A driverless vehicle keeps its 14 kg battery, 248 mm wide, 300 long and 155 high, with its long edges rounded to 4 mm, in a drawer, and we need 100 trays a year to hold it in dry halls. Measured from the tray's front edge, underside and centre line, the pack stands 114 to 414 mm back; two slides, 44 mm high and with their faces 254 mm apart, take M4 screws 59 and 444 mm back and 32 up; a hold-down strap takes M4 screws on the centre line 96 and 432 mm back; and a 14 mm latch body passes through the right-hand side 26 mm back and 148 up. A plate 254 mm wide and 139 high closes the front, an upright key stands on the floor 94 mm back and 60 to 95 left of centre, and a ceiling lies 168 mm up.

The pack needs a floor and two sides that reach the slides, so one folded channel does it: 2 mm S235, laser-cut and bent. It is 254 mm wide outside and 250 inside, which leaves 1 mm on each side of the pack, and the pack's rounded edges clear the 2 mm inner radius of the bends. There is no room there for screw heads, but the slide screws sit ahead of the pack and behind it.

The floor is lightly loaded: 137 N over a 250 mm span gives 137 × 250 / 8 = 4,280 N·mm, and over the pack's 300 mm length that is 21 MPa.

The sides are 54 mm high, level with the top of the slides. Toward the front they rise to 162 mm, under the ceiling. There they brace the front plate, and the right one carries the latch in a 14.2 mm hole with 7 mm of metal above it. In 2 mm sheet the strap's M4 threads would have under three turns, so the floor has 5.4 mm holes for press-in nuts.

The part in build123d (millimetres):

```python
"""Battery tray. A channel whose sides rise toward the front, to brace the front plate and carry the latch.
The front edge lies at y = -294, the underside at z = 76 and the centre line at x = 0; +x is the right-hand side."""

import math
from build123d import *

BRACKET_T = 2
TRAY_W = 254
TRAY_Y = (-294, 170)
TRAY_Z = (76, 130)
SLIDE_Z = 108
RUNNER_SCREWS = (-235, 150)
LATCH_AT = (-268, 224)
LATCH_D = 14
BATTERY = (248, 300, 155)
BATTERY_Y = -30
STRAP_SCREWS = [(0, BATTERY_Y + side * (BATTERY[1] / 2 + 18)) for side in (-1, 1)]
FREE = {2: 2.4, 3: 3.4, 4: 4.5, 5: 5.5, 6: 6.6, 8: 9, 10: 11}
CLINCH = {3: 4.2, 4: 5.4, 5: 6.4}  # holes for self-clinching nuts
CUT, KEEP = Mode.SUBTRACT, Mode.INTERSECT


def outline(points):
    """A closed outline through (u, v) or (u, v, size): a positive size rounds that corner, a negative one chamfers it."""
    spots, corners = [Vector(p[0], p[1]) for p in points], []
    for k, (spot, point) in enumerate(zip(spots, points)):
        size = point[2] if len(point) > 2 else 0
        back, on = (spots[k - 1] - spot).normalized(), (spots[(k + 1) % len(spots)] - spot).normalized()
        half = math.radians(back.get_angle(on)) / 2
        leg = size / math.tan(half) if size > 0 else -size
        crown = spot + (back + on).normalized() * (size / math.sin(half) - size) if size > 0 else None
        corners.append((spot + back * leg, crown, spot + on * leg))
    with BuildSketch() as sketch:
        with BuildLine():
            for (start, crown, end), (following, _, _) in zip(corners, corners[1:] + corners[:1]):
                if crown is not None:
                    ThreePointArc(start, crown, end)
                elif (end - start).length > 1e-6:
                    Line(start, end)
                if (following - end).length > 1e-6:
                    Line(end, following)
        make_face()
    return sketch.sketch


def prism(points, low, high, plane=Plane.XY, mode=Mode.ADD):
    """An outline, extruded from low to high over a plane."""
    extrude(plane.offset(low) * outline(points), high - low, dir=plane.z_dir, mode=mode)


def folded(line, t, low, high, plane=Plane.XY, mode=Mode.ADD):
    """Sheet t thick on the left of a line, from low to high. A corner's third number is its inner radius, else that is t."""
    ways = [(Vector(b[0], b[1]) - Vector(a[0], a[1])).normalized() for a, b in zip(line, line[1:])]
    near, far = [], []
    for point, before, after in zip(line, ways[:1] + ways, ways + ways[-1:]):
        turn, radius = before.cross(after).Z, point[2] if len(point) > 2 else t
        shift = Vector(0, 0, 1).cross(before + after) * (t / (1 + before.dot(after)))
        near.append((point[0], point[1], radius + t * (turn > 0) if abs(turn) > 1e-6 else 0))
        far.append((point[0] + shift.X, point[1] + shift.Y, radius + t * (turn < 0) if abs(turn) > 1e-6 else 0))
    prism(near + far[::-1], low, high, plane, mode)


def rod(spots, d, low, high, plane=Plane.XY, mode=Mode.ADD):
    with BuildSketch(plane.offset(low)) as sketch:
        with Locations(*spots):
            Circle(d / 2)
    extrude(sketch.sketch, high - low, dir=plane.z_dir, mode=mode)


def holes(spots, d, low, high, plane=Plane.XY):
    rod(spots, d, low, high, plane, CUT)


SIDE = Plane.XZ  # u = x, v = z, outward at the tray's front (-y)
END = Plane.YZ  # u = y, v = z, outward on the tray's right-hand side (+x)

(front, back), (low, high), half, t, ear = TRAY_Y, TRAY_Z, TRAY_W / 2, BRACKET_T, LATCH_AT[1] + 14
with BuildPart() as part:
    folded([(-half, ear), (-half, low), (half, low), (half, ear)], t, -back, -front, SIDE)
    prism([(front, low), (back, low), (back, high, 5), (front + 110, high, 10), (front + 48, ear, 8), (front, ear, 5)], -half, half, END, KEEP)
    holes([(y, SLIDE_Z) for y in RUNNER_SCREWS], FREE[4], -half, half, END)
    holes([LATCH_AT], LATCH_D + 0.2, 0, half, END)
    holes(STRAP_SCREWS, CLINCH[4], low, low + t)

result = part.part
```
